An exoskeleton's left hip drive needs an outer cover that also holds a push button; 120 a year, with no money for a mould. Datum: hip axis at the output flange; x forward, y up, z outward.

- The drive is 85 across up to z 35, and four ears on it, toward the screws named below, reach 49 from the axis. A circuit board, 74 across, and its plugs reach z 45.
- Four M3 screws come from the wearer's side through tabs that end at z 16, at (±45, 36) and (±33, -43).
- Button: 16 mm thread, head 18 across, pointing up at x 10, z 17, with its seat at y 74.5. It reaches 18 down and takes a ring nut.
- Frame tube, 25 x 14 with its axis at z 6.1, ends at (-20.4, 48.2) and rises rearward at 41 degrees. It is in place before the cover goes on.
- An inner cover meets this one at z 0.7. It has no hump: its top is at y 61, and its upper corners are rounded by 19.
- A trim frame with a removable panel is glued on the outer face; fitters reach two plugs through it.
- Thumb pressure on the button; knocks against door frames.

The button decides the outline. With its seat at y 74.5 it stands well above the drive, so only the front part of the top is raised into a hump, and the rear stays low where the tube enters. A floor closes the hump toward the wearer down to y 59. In the front corner the inner cover's edge curves away, and a floor that stopped straight at y 59 would leave a three-cornered hole about 6 wide and 8 high. So the floor runs on down to y 50 there, with its edge about 2 mm inside the inner cover's.

PA12 printed from powder needs no mould and forms hump, posts and ledge in one piece. Walls are 2 mm. Under the button the wall is 3 mm, inside a boss 23 across, because the ring nut pulls on it and a thumb pushes. A spot face 19 across gives the button's head a flat seat.

Four 8 mm posts start at z 16, where the drive's tabs end, and run out to the shell's face. A rib 1.6 thick ties each to the side wall against knocks. They take M3 brass inserts, since the cover comes off for service.

The tube's notch is open toward the seam, so that the shell can slide on outside a tube that is already fixed. Its sides run straight to the seam, 26 apart, which gives the tube 0.5 mm a side. With 4 mm corners toward the wearer, like those on its outer side, it would draw in to 25.04 at the seam. That would leave the tube 0.02 a side, less than powder printing can hold, and the shell could jam. The outer face ends in a ledge for the trim frame.

The model, in CadQuery:

```python
"""Pod shell left. The right shell is modelled with X forward and then mirrored, so in the result X points rearward; Y is up and Z outward."""

import math
import cadquery as cq

FLANGE_X = 176
POD_PITCH = 9
WALL = 2
CLEAR = {2: 2.2, 2.2: 2.4, 3: 3.4, 4: 4.5, 5: 5.5}           # clearance holes
INSERT_D = 4
INSERT_L = 4
POST_D = 8
TUBE_H, TUBE_W, TUBE_WALL, TUBE_R = 25, 14, 1.5, 6
TUBE_DIP = 50
TUBE_OFFSET, TUBE_END = 23, 47                       # the last straight passes above the hip axis and ends short of it
POD_CROWN = (220, 500, 0.06, 0)
POD_ROWS = [
    ((57, 46, -53, 61, 19, 0, 14), 0.7, 0, 0),
    ((57, 46, -55, 61, 18, 0, 14), 18, 0.2, 0),
    ((55, 46, -56, 61, 17, 0, 12), 34, 0.6, 10),
    ((52, 44, -54, 55, 17, 2, 6), 45, 0.9, 38),
    ((46, 38, -44, 44, 15, 4, 1), 50, 1, 68)]
HUMP_FROM, HUMP_RUN = -13, 6
POD_FRAME_W = 9
BUTTON_AT, BUTTON_D, BUTTON_SEAT, BUTTON_WALL = (10, 74.5, 17), 16, 19, 3   # hole for a 16 mm push button
SHELL_SCREWS = [(s * x, y) for x, y in ((45, 36), (33, -43)) for s in (1, -1)]
FACE_Z = 0.6
STEP_Z = 13
TAB_T = 3


def boss(d, z0, z1, spots=((0, 0),), plane="XY"):
    """Round bosses from z0 to z1."""
    return cq.Workplane(plane).workplane(offset=z0).pushPoints(list(spots)).circle(d / 2).extrude(z1 - z0)


def crown_at(crown, x, y):
    across, upright, lean, middle = crown
    return lean * (y - middle) - x * x / (2 * across) - (y - middle) ** 2 / (2 * upright)


def inset(outline, by, hump=None):
    top, bottom, low, high, corner, arch, own = outline
    return (top - by, bottom - by, low + by, high - by, max(corner - 0.8 * by, 3), arch, own if hump is None else hump)


def loop(outline, depth, crown=None, share=1, shift=0):
    """A rounded trapezium at a depth, bowed to a crown; with a hump its upper edge steps up toward the front."""
    top, bottom, low, high, corner, arch, hump = outline
    corners = [(-bottom, low, corner), (bottom, low, corner), (top + (top - bottom) * hump / (high - low), high + hump, corner + hump / 2)]
    if hump:
        corners += [(HUMP_FROM + shift + HUMP_RUN / 3, high + hump, 2), (HUMP_FROM + shift - HUMP_RUN / 3, high, 1.5)]
    corners += [(-top, high, corner)]
    points, runs = [cq.Vector(*c[:2]) for c in corners], []
    for k, (p, c) in enumerate(zip(points, corners)):
        a, b = [p + (q - p).normalized() * c[2] for q in (points[k - 1], points[(k + 1) % len(points)])]
        controls = (a, a + (p - a) * 0.56, b + (p - b) * 0.56, b)
        runs.append([sum((q * w for q, w in zip(controls, ((1 - t) ** 3, 3 * t * (1 - t) ** 2, 3 * t * t * (1 - t), t ** 3))), cq.Vector()) for t in (0, 0.25, 0.5, 0.75, 1)])
    edges = []
    for k, run in enumerate(runs):
        for flat in ([runs[k - 1][-1] + (run[0] - runs[k - 1][-1]) * (i / 4) for i in range(5)], run):
            bowed = [(p.x, p.y + arch * (1 - (p.x / top) ** 2) * (p.y - low) / (high - low)) for p in flat]
            edges.append(cq.Edge.makeSpline([cq.Vector(x, y, depth + (share * crown_at(crown, x, y) if crown else 0)) for x, y in bowed], parameters=[0, 1, 2, 3, 4]))
    return cq.Wire.assembleEdges(edges)


def band_faces(band):
    """The four-sided faces of a loft through the loops, without its ends, or the flat face in a single loop."""
    if len(band) == 1:
        return [cq.Face.makeFromWires(band[0])]
    return [f for f in cq.Solid.makeLoft(band, len(band) == 2).Faces() if len(f.Edges()) == 4]


def skin(*bands):
    """A solid whose faces are lofts through lists of loops, and flat ends where a list has one loop."""
    faces = [f for b in bands for f in band_faces(b)]
    return cq.Solid.makeSolid(cq.Shell.makeShell(faces))


def wall_loops(rows, crown, wall):
    """The loops of a shell's outer face (wall 0) or of a face that far inside it."""
    return [loop(inset(o, wall * math.cos(math.radians(slope))), depth - wall * math.sin(math.radians(slope)), crown, share, wall) for o, depth, share, slope in rows]


def open_shell(rows, crown, frame_w):
    """A crowned shell with a ledge round its open face, and the room inside it up to the middle of its wall."""
    outer, middle, inner = [wall_loops(rows, crown, w) for w in (0, WALL / 2, WALL)]
    face, depth = rows[-1][:2]
    mouth = [loop(inset(face, frame_w - 1, face[6] and 0.1), depth - w, crown) for w in (0, WALL / 2, WALL)]
    middle[0], inner[0] = [loop(inset(rows[0][0], w), rows[0][1], shift=w) for w in (WALL / 2, WALL)]
    lid = loop(inset(face, frame_w - 1, face[6] and 0.1), depth + 20)
    shell = skin(outer, [outer[-1], mouth[0]], [mouth[0], mouth[2]], [mouth[2], inner[-1]], inner, [inner[0], outer[0]])
    return shell, skin([middle[0]], middle, [middle[-1], mouth[1]], [mouth[1], lid], [lid])


TUBE_X = FLANGE_X + FACE_Z + TUBE_W / 2 - TUBE_WALL
SPIGOT_TURN = 180 - TUBE_DIP + POD_PITCH
TAB_Z, SEAM_Z = STEP_Z + TAB_T, POD_ROWS[0][1]
BUTTON = cq.Plane(origin=BUTTON_AT, xDir=(1, 0, 0), normal=(0, 1, 0))


def tube_notch():
    """The tube's way through the pod's top; its sides run straight on past the seam."""
    return (
        cq.Workplane("YZ", origin=(TUBE_END - 1, -TUBE_OFFSET, TUBE_X - FLANGE_X - TUBE_W / 2))
        .rect(TUBE_H + 1, 2 * TUBE_W + 1)
        .extrude(46)
        .edges("|X")
        .fillet(TUBE_R - 2)
        .rotate((0, 0, 0), (0, 0, 1), SPIGOT_TURN)
    )


def make_pod_shell_right():
    shell, room = open_shell(POD_ROWS, POD_CROWN, POD_FRAME_W)
    shoulder = POD_ROWS[0][0][3]

    inside = boss(POST_D, TAB_Z, 60, SHELL_SCREWS)
    for x, y in SHELL_SCREWS:
        rib = cq.Workplane("XY", origin=(x + math.copysign(10, x), y, TAB_Z)).box(20, 1.6, 45, centered=(True, True, False))
        inside = inside.union(rib)
    inside = inside.union(boss(BUTTON_SEAT + 4, -BUTTON_WALL, 2, plane=BUTTON))
    # closes the hump toward the wearer; in the front corner its edge follows the inner cover's
    floor = (
        cq.Workplane("XY", origin=(0, 0, SEAM_Z + 0.1))
        .polyline([(HUMP_FROM - 3, shoulder - WALL), (47, shoulder - WALL), (52.5, 50), (74, 50), (74, 79), (HUMP_FROM - 3, 79)])
        .close()
        .extrude(WALL - 0.1)
        .edges(cq.selectors.NearestToPointSelector((47, shoulder - WALL, SEAM_Z + 0.1 + (WALL - 0.1) / 2)))
        .fillet(16)
    )
    inside = inside.union(floor).intersect(cq.Workplane(obj=room))

    return (
        cq.Workplane(obj=shell)
        .union(inside)
        .cut(boss(INSERT_D, TAB_Z, TAB_Z + INSERT_L, SHELL_SCREWS))
        .cut(boss(CLEAR[3], TAB_Z, TAB_Z + 2 * INSERT_L, SHELL_SCREWS))
        .cut(boss(BUTTON_SEAT, 0, 5, plane=BUTTON))
        .cut(boss(BUTTON_D + 0.4, -BUTTON_WALL - 1, 1, plane=BUTTON))
        .cut(tube_notch())
    )


def make_pod_shell_left():
    return make_pod_shell_right().mirror("YZ")


result = make_pod_shell_left()
```
